A 5.5 mm round signal lead leaves a servo motor through a metal cable block that is lowered over it from above. The lead must be sealed there, and held against pull, push and twist. Heights are from the block's seat, lengths from its front face. The lead's axis is at 6.25 mm. The outlet is an arch of 5.55 mm radius, open below, through a 2.2 mm wall. Behind it is a pocket 4 mm long and 16 mm wide at the axis, rising to 11.8 mm, with top corners of 4 mm radius and 2° of draft. A 1 mm rubber tongue closes the bottom. The lead has a thermoplastic rubber sheath and may be bent just outside the block, in warm, splashed surroundings. We build 10,000 motors a year with one such lead each.

Pull on the lead must reach the block and not the wires, so the part is injection-moulded straight onto the sheath, in a TPE that fuses with it. A separate sleeve could slip.

A rectangular flange fills the pocket. Its flat sides stop twist, and its faces stop pull and push. From the axis up, flange and neck are 0.2 mm oversize on each face, so closing the block squeezes them and seals the entry without a gland nut. Below the axis the pocket and outlet widen by 2° and the grommet narrows by 0.5°, so the squeeze of the sides runs out 4.6 mm down, and at the underside they have 0.05 mm of play. There the rubber seals instead: the tongue under the flange, and the step behind it, where the rubber rises to 1.6 mm. The flange follows the pocket's 2° draft above the axis, which lets the block slide down over it.

The underside lies 0.5 mm above the seat and presses into the 1 mm tongue. Outside the block a rounded nose, 12 mm across and 2 mm long, covers the edge of the outlet, so the lead does not bend over bare metal.

The model, in CadQuery:

```python
"""Feedback grommet."""

from math import radians, tan
import cadquery as cq

CORE_DRAFT = 2
OUTLET_Z, OUTLET_R, BLOCK_FRONT_WALL = 6.25, 5.55, 2.2  # an arch, open below, that is set over the grommet
POCKET_L, POCKET_W, POCKET_R = 4, 16, 4  # traps the grommet's flange
FEEDBACK_D = 5.5
NOSE_D = 12
FEEDBACK_NOSE_L = 2
SQUEEZE = 0.2  # of each face of a grommet


def lean(depth, angle=CORE_DRAFT):
    return depth * tan(radians(angle))


POCKET_X = BLOCK_FRONT_WALL + POCKET_L / 2


def arch(radius, foot, splay):
    """The outline of the neck in the outlet: round above the lead's axis, with sides that run down to the level foot and draw in where splay is negative."""
    return (
        cq.Workplane("YZ")
        .moveTo(radius, OUTLET_Z)
        .threePointArc((0, OUTLET_Z + radius), (-radius, OUTLET_Z))
        .lineTo(-radius - splay, foot)
        .lineTo(radius + splay, foot)
        .close()
    )


sheath = FEEDBACK_D

r, slim = OUTLET_R + SQUEEZE, lean(OUTLET_R, 0.5)
flange_l, flange_w = POCKET_L + 2 * SQUEEZE, POCKET_W + 2 * SQUEEZE

flange_top = (
    cq.Workplane("XY", origin=(POCKET_X, 0, OUTLET_Z))
    .rect(flange_l, flange_w)
    .extrude(r, taper=CORE_DRAFT)
    .faces(">Z")
    .edges("|X")
    .fillet(POCKET_R + SQUEEZE)
)
flange_foot = (
    cq.Workplane("XY", origin=(POCKET_X, 0, OUTLET_Z))
    .rect(flange_l, flange_w)
    .workplane(offset=-r)
    .rect(flange_l - 2 * lean(r, 0.5), flange_w - 2 * lean(r, 0.5))
    .loft(ruled=True)
)
neck = arch(r, OUTLET_Z - r, -slim).extrude(POCKET_X)
nose = (
    cq.Workplane("YZ", origin=(-FEEDBACK_NOSE_L, 0, OUTLET_Z))
    .circle(NOSE_D / 2)
    .extrude(FEEDBACK_NOSE_L)
    .faces("<X")
    .edges()
    .fillet(1.8)
)
bore = cq.Workplane("YZ", origin=(0, 0, OUTLET_Z)).circle(sheath / 2).extrude(20, both=True)

result = flange_top.union(flange_foot).union(neck).union(nose).cut(bore)
```
